Under the floor of a print chamber, pleated cloth covers follow the moving bed. The outer end of each cover needs a fixed face to hook onto.

- The floor is 1.9 mm aluminium sheet, coated after fabrication. No fixing may show on its upper side.
- The cover's end strip is 164 mm wide and 10 high, with self-adhesive hook-and-loop. It stands upright, its lower edge 17.1 mm below the floor's underside.
- The cover slides on two ledges at that same level, which run on beneath the anchoring place. Stay at least 2 mm above them.
- Pull from the cloth: allow 10 N, level, at the strip.
- The cover must unhook by hand for cleaning.
- Needed: two in each machine, 200 a year.

An angle gives the upright face, and welding it under the floor before coating leaves the upper side clean. It is laser-cut from the floor's own 1.9 mm sheet, 5052-H32, which welds to it and takes a bend with an inside radius of one thickness.

The angle is 164 mm long, the full width of the strip, so the cloth is held to its corners. The upper leg is 16 mm wide and gives the weld a long rear edge.

The other leg hangs 14 mm down. It ends 3.1 mm above the ledges and covers the upper 6.9 mm of the strip. At 10 N the bending stress is 10 x 14 / (164 x 1.9² / 6) = 1.4 MPa, so the leg needs no gusset.

The model, in build123d:

```python
"""Bellows anchor. An angle under the floor, whose leg faces +x."""

from build123d import *

SHEET_2 = 1.9
DOWN = (0, 0, -1)
RIGHT = (1, 0, 0)
BELLOWS_Y = (-133, 31)


def patch(a0, a1, b0, b1, corner=0, mode=Mode.ADD):
    with Locations(((a0 + a1) / 2, (b0 + b1) / 2)):
        RectangleRounded(a1 - a0, b1 - b0, corner, mode=mode) if corner else Rectangle(a1 - a0, b1 - b0, mode=mode)


def block(x0, x1, y0, y1, z0, z1, mode=Mode.ADD):
    with Locations((x0, y0, z0)):
        Box(x1 - x0, y1 - y0, z1 - z0, align=(Align.MIN,) * 3, mode=mode)


def flange(corner, out, up, t, span, reach):
    """A square bend of inside radius t and its leg. corner lies on the outside's sharp edge; the leg runs toward up,
    its outer face looks toward out, and span is measured from corner along out x up."""
    plane = Plane(corner, x_dir=out, z_dir=Vector(out).cross(Vector(up))).offset(span[0])
    with BuildSketch(plane) as section:
        with Locations((-2 * t, 2 * t)):
            Circle(2 * t)
            Circle(t, mode=Mode.SUBTRACT)
        patch(-2 * t, 0, 0, 2 * t, mode=Mode.INTERSECT)
        patch(-t, 0, 2 * t, reach)
    extrude(section.sketch, span[1] - span[0], dir=plane.z_dir)


half = (BELLOWS_Y[1] - BELLOWS_Y[0]) / 2
with BuildPart() as anchor:
    block(-16, -2 * SHEET_2, -half, half, -SHEET_2, 0)
    flange((0, 0, 0), RIGHT, DOWN, SHEET_2, (-half, half), 14)

result = anchor.part
```
